- Slanting middle length of a hanging tool arm; it sets the tool aside from the swivel above.
- It joins two upright square tubes, 82.55 outside with 4 walls. Their axes are 260 apart, and the upper tube's end lies 339 above the lower one's, measured on the axes.
- All three lie in one plane, with their sides flush.
- The worst bending is about 700 N m, at the upper joint: 490 from the weights below with the load laid flat, the rest from a 200 N push on a handle.
- A conduit of 28 diameter runs down one side and must be held at two places.
- 60 a year.

The two ends fix a slope of 37.5° from upright and a length of 427 on the axis. I use the same square tube as the neighbours, in S355, so that all four walls meet at each joint. Its section modulus is about 30,000 mm³, and 700 N m gives 23 MPa.

Both ends are sawn at 18.75°, half the turn. Each joint then shows the same outline on both tubes, and the weld runs round without steps. Because the neighbours are parallel, the two cuts are parallel too, and the saw keeps one setting. Two M5 holes are tapped straight into the 4 mm wall, 220 and 380 from the upper end, for conduit clips.

CAD program (build123d, mm):

```python
"""Drop crank."""

from math import cos, radians, sin
from build123d import *

ARM_WALL = 4
DROP_W = 82.55
CRANK = 260
CRANK_ANGLE = 37.5
CRANK_L = CRANK / sin(radians(CRANK_ANGLE))
CRANK_CLIPS = (220, 380)
DOWN = (Align.CENTER, Align.CENTER, Align.MAX)


def polar(radius, angle):
    return radius * cos(radians(angle)), radius * sin(radians(angle))


def box_tube(w, h, wall, length, start=0, end=0):
    """Hollow section along x, w along y, its ends mitred by start and end degrees."""
    with BuildPart() as tube:
        with BuildSketch(Plane.YZ.offset(-w)):
            RectangleRounded(w, h, 2 * wall)
            RectangleRounded(w - 2 * wall, h - 2 * wall, wall, mode=Mode.SUBTRACT)
        extrude(amount=length + 2 * w)
        split(bisect_by=Plane((0, 0, 0), z_dir=polar(1, -start)), keep=Keep.TOP)
        split(bisect_by=Plane((length, 0, 0), z_dir=polar(1, -end)), keep=Keep.BOTTOM)
    return tube.part


CRANK_CLIP_PLACES = [Pos(x, 0, DROP_W / 2) for x in CRANK_CLIPS]
part = box_tube(DROP_W, DROP_W, ARM_WALL, CRANK_L, -CRANK_ANGLE / 2, -CRANK_ANGLE / 2)
d = 5
depth = 2 * ARM_WALL
places = CRANK_CLIP_PLACES

with BuildPart() as piece:
    add(part)
    with Locations(*places):
        Cylinder(d / 2, depth, align=DOWN, mode=Mode.SUBTRACT)

result = piece.part
```
